A toothed belt, 16 mm wide, is tensioned by something that rolls on its smooth back. The belt bends by about 36 degrees there and tolerates no back bend tighter than 20 mm in diameter. Its working pull peaks at 91 N, and it runs at 3.3 m/s. Two 686 ball bearings (6 x 13 x 5 mm) on a fixed stud carry the part, with 2 mm between them. Grease and fine belt dust are about. We build 500 a year.

The belt sets the diameter, 20 mm, and I take the smallest it allows to keep the drive compact. That means about 3,000 rpm, no trouble for small bearings. The length is 17 mm, half a millimetre over the belt at each side.

Turned stainless needs no coating that the belt could wear through. Each bearing has its own seat, bored from its end to 12.99 mm for a light press. Between them a web of 1.9 mm is left standing. The bearings are 2 mm apart, so the web locates the outer rings without squeezing them when the inner rings are clamped. The web's hole is 11 mm, clear of whatever sits between the inner rings. At peak the belt's bend gives 2 x 91 x sin 18° = 56 N, besides its pretension, shared by two bearings.

The part in CadQuery (millimetres):

```python
"""Roller."""

import cadquery as cq

BEARING_PRESS = 0.008
EDGE = 0.3
BEARINGS = {"608": (8, 22, 7, 12.5), "6002": (15, 32, 9, 20.4), "686": (6, 13, 5, 8.2)}  # bore, outside, width, inner ring
IDLER_BEARING = "686"
ROLLER_D = 20  # the least that an AT3 belt bears on its back
ROLLER_L = 17
ROLLER_WEB = 1.9
ROLLER_WEB_D = 11

seat, web = BEARINGS[IDLER_BEARING][1] - BEARING_PRESS, (ROLLER_L - ROLLER_WEB) / 2
roller = (
    cq.Workplane("XY")
    .circle(ROLLER_D / 2)
    .circle(ROLLER_WEB_D / 2)
    .extrude(ROLLER_L)
    .faces(">Z").workplane().hole(seat, web)
    .faces("<Z").workplane().hole(seat, web)
    .faces("<Z or >Z").edges().chamfer(EDGE)
)

result = roller
```
